This piece hinges one sprung drive wheel's swing arm to the underside of a robot's base plate. It must also be the spring's upper seat and stop the arm both ways.

Datum: the plate's underside, directly above the hinge pin; "behind" is toward the wheel axle.
- Pin: 10 mm, across the robot, 24 mm below the plate. The arm measures 59 mm over its bush flanges.
- Plate: M6 threads 10 mm either side of the centre line, 32 mm behind and 30 mm ahead of the pin. Between each pair a 6 mm dowel stands 4 mm proud.
- Spring: 28 mm outside, 64 mm behind the pin, pushing up with 202 N. A 12 mm post runs up its middle, swings about 5° each way with the arm, and has a 24 mm cap above.
- From 46 mm behind the pin, the plate is cut away from 16 mm inboard of the centre line outward.
- A rubber buffer on the post stops the arm's rise. Spring and buffer together may push up with 600 N.

300 a year, dry, under a skirt.

One blank can be hinge, spring seat and stop, so I laser cut it from 4 mm S235 and bend two ears down. Zinc plating protects it.

The ears stand 60 mm apart inside, which leaves 0.5 mm beside each bush flange. They are 36 mm wide, and their 10 mm pin holes are reamed in line after bending.

A 44 mm wide tongue reaches 82 mm behind the pin. Its underside takes spring and buffer, and its top catches the post's cap. Together they push 18 mm past the plate's edge: 600 N × 0.018 m = 10.8 N m, or 92 MPa in a 44 × 4 section.

The post passes through a slot 14 mm wide and 19 mm long. That leaves 3.5 mm fore and aft, where the tilting post needs about 2.5. Sideways it leaves 1 mm, and the arm can float by 0.5 mm between the ears, so a bush flange meets its ear before the post reaches the slot. A 13 mm wide slot would leave just that 0.5 mm, and with any tolerance the post would rub first. The cap still catches 5 mm on each side.

The dowel holes are 6.1 mm, drilled in the same jig as the ears, so the module returns to the same place.

The model, in OpenSCAD:

```openscad
/*
Pivot fork. It hangs under the base plate, its origin over the pin; its tongue is the spring's upper seat and both of the arm's stops.

Y points ahead, away from the wheel axle. PIVOT_Y, SPRING_Y, FORK_STATIONS and the tongue's two ends count from that axle, PIVOT_Z and PLATE_Z from the floor.
*/

$fn = 96;
eps = 0.01;

SIDES = [1, -1];  // either side of the centre line
PLATE_Z = 70;
SWING_T = 4;
SWING_EAR = 14;
PIVOT_Y = 130;
PIVOT_Z = 46;
PIVOT_D = 10;
PIVOT_W = 36;
PIVOT_SPAN = 56;
PIVOT_PLAY = 0.5;
BUSH_FLANGE = 1.5;
FORK_SPAN = PIVOT_SPAN + 2 * (BUSH_FLANGE + PIVOT_PLAY + SWING_T);
FORK_TONGUE = [44, 48, 170];  // tongue: width, near end, far end
FORK_STATIONS = [98, 160];  // at each station a dowel between two screws
FORK_PITCH = 20;
SPRING_Y = 66;
SPRING_SLOT = [14, 19];  // wide enough that the bush flanges, not the post, stop the arm's side float
SCREW_CLEAR = 6.6;
DOWEL_CLEAR = 6.1;
EAR_CHAMFER = 8;

pin = PIVOT_Z - PLATE_Z;
width = FORK_TONGUE[0];
near = FORK_TONGUE[1];
far = FORK_TONGUE[2];

// A hole down through the tongue.
module bore(d) {
    translate([0, 0, -SWING_T - eps])
        cylinder(d = d, h = SWING_T + 2 * eps);
}

// An upright outline with its two top corners rounded.
module arch(span, bottom, top, r) {
    hull() {
        for (s = SIDES)
            translate([s * (span / 2 - r), top - r])
                circle(r);
        translate([-span / 2, bottom])
            square([span, top - r - bottom]);
    }
}

// A strip bent down at both ends, at an inside radius of one thickness.
module folded(span, length, thick, bottom) {
    rotate([90, 0, 0])
        linear_extrude(length, center = true)
            difference() {
                arch(span, bottom, 0, 2 * thick);
                arch(span - 2 * thick, bottom - eps, -thick, thick);
            }
}

// The fork from the side, its ears chamfered at the bottom.
module side_profile(w, bottom, c) {
    polygon([
        [-w / 2, eps],
        [-w / 2, bottom + c],
        [-w / 2 + c, bottom],
        [w / 2 - c, bottom],
        [w / 2, bottom + c],
        [w / 2, eps]
    ]);
}

module ears() {
    intersection() {
        folded(FORK_SPAN, PIVOT_W + 2, SWING_T, pin - SWING_EAR - 1);
        rotate([90, 0, 90])
            linear_extrude(FORK_SPAN + 2, center = true)
                side_profile(PIVOT_W, pin - SWING_EAR, EAR_CHAMFER);
    }
}

module tongue() {
    translate([0, 0, -SWING_T])
        linear_extrude(SWING_T)
            difference() {
                translate([0, (near + far) / 2 - PIVOT_Y])
                    offset(r = 6)
                        square([width - 12, far - near - 12], center = true);
                translate([0, SPRING_Y - PIVOT_Y])
                    hull()
                        for (s = SIDES)
                            translate([0, s * (SPRING_SLOT[1] - SPRING_SLOT[0]) / 2])
                                circle(d = SPRING_SLOT[0]);
            }
}

difference() {
    union() {
        ears();
        tongue();
    }
    translate([0, 0, pin])
        rotate([0, 90, 0])
            cylinder(d = PIVOT_D, h = FORK_SPAN + 2 * eps, center = true);
    for (y = FORK_STATIONS) {
        for (s = SIDES)
            translate([s * FORK_PITCH / 2, y - PIVOT_Y, 0])
                bore(SCREW_CLEAR);
        translate([0, y - PIVOT_Y, 0])
            bore(DOWEL_CLEAR);
    }
}
```
